A scanning sonar has to look out over the top of an underwater robot. Design the stand that lifts it there.

Zero is the top of the deck, which has six M5 threads on a 124 circle round a 90 mm opening. The sonar's shoulder sits at 149. Below it hangs a spigot, 94.6 across and 22 long, with M5 threads fore and aft, 9 below the shoulder. The robot's cover surrounds the stand with a 148 mm hole, its edge 131 up fore and aft, 147 inboard. The cover must lift off over the stand, and the sonar's screws must be reachable above it.

The sonar's lead has a 20 mm plug and comes in low, from the robot's centreline. The head weighs 3.4 kg; allow 170 N sideways, 70 above its shoulder, for a rough set-down. It must not trap air, which would upset the trim. 20 a year.

A hollow stand with side holes and a stepped bore prints in one piece, so at 20 a year I sinter it in PA12: no tool, no corrosion.

The tube is 107 across with a 3.5 wall. 170 N at 219 above the deck is 37 N m, about 1.3 MPa. The foot is 138 across, so the cover's 148 hole passes over it. The top 25 mm narrows to a 95 bore, which guides the spigot and thickens the wall to 6 for two countersunk screws, fore and aft, where they clear the cover's edge.

A 22 mm hole, 20 above the deck, lets the plug through. Above that hole the neck would hold π/4 × 100² × 96 mm³, or 0.75 litres of air. An 8 mm vent just under the spigot lets it out, and water comes in from below.

The part in OpenSCAD (millimetres):

```openscad
// Sonar neck.
// Stays on the deck when the cover comes off. The head lifts out of it with its plug, on a turn of spare lead.

$fn = 180;

CLEARANCE = 5.5;  // M5
DECK_Z = 357;
DECK_T = 5;
DECK_TOP = DECK_Z + DECK_T;
HEAD_NECK_D = 107;
HEAD_BAND_Z = 511;
NECK_WALL = 3.5;
NECK_SEAT_D = 95;
NECK_FLANGE_T = 5;
NECK_SCREW_R = 62;
NECK_VENT_D = 8;
HEAD_SPIGOT = 22;
HEAD_SCREW_Z = -9;
PLUG_HOLE = 22;
SIDES = [-1, 1];

NECK_H = HEAD_BAND_Z - DECK_TOP;
NECK_BORE = HEAD_NECK_D - 2 * NECK_WALL;
NECK_LEAD_Z = NECK_FLANGE_T + 4 + PLUG_HOLE / 2;
seat = NECK_H - HEAD_SPIGOT - 3;
fillet_r = 3;
chamfer_c = 1;
sink = 2.24 * 5;  // ISO 10642 head
eps = 1;

// The section of the neck, as (radius, z).
module half_section() {
    polygon([
        [NECK_BORE / 2, 0],
        [NECK_SCREW_R + 7, 0],
        [NECK_SCREW_R + 7, NECK_FLANGE_T],
        for (a = [270 : -7.5 : 180])
            [HEAD_NECK_D / 2 + fillet_r + fillet_r * cos(a),
             NECK_FLANGE_T + fillet_r + fillet_r * sin(a)],
        [HEAD_NECK_D / 2, NECK_H],
        [NECK_SEAT_D / 2 + chamfer_c, NECK_H],
        [NECK_SEAT_D / 2, NECK_H - chamfer_c],
        [NECK_SEAT_D / 2, seat],
        [NECK_BORE / 2, seat - 4]
    ]);
}

// A radial hole through the wall on the +y side.
module wall_hole(d, z) {
    translate([0, NECK_BORE / 2 - 5, z])
        rotate([-90, 0, 0])
            cylinder(d = d, h = 12);
}

// A countersunk hole from its mouth at z = 0 down.
module sunk(depth) {
    rotate_extrude()
        polygon([
            [0, eps],
            [sink / 2, eps],
            [sink / 2, 0],
            [CLEARANCE / 2, (CLEARANCE - sink) / 2],
            [CLEARANCE / 2, -depth - eps],
            [0, -depth - eps]
        ]);
}

module sonar_neck() {
    difference() {
        rotate_extrude() half_section();

        wall_hole(PLUG_HOLE, NECK_LEAD_Z);  // for the lead
        wall_hole(NECK_VENT_D, seat);  // lets the air out from under the head

        // foot holes
        for (k = [0 : 5])
            rotate([0, 0, 30 + 60 * k])
                translate([NECK_SCREW_R, 0, -eps])
                    cylinder(d = CLEARANCE, h = NECK_FLANGE_T + 2 * eps);

        // top holes, above the cover's collar
        for (end = SIDES)
            translate([end * HEAD_NECK_D / 2, 0, NECK_H + HEAD_SCREW_Z])
                rotate([0, end * 90, 0])
                    sunk((HEAD_NECK_D - NECK_SEAT_D) / 2);
    }
}

sonar_neck();
```
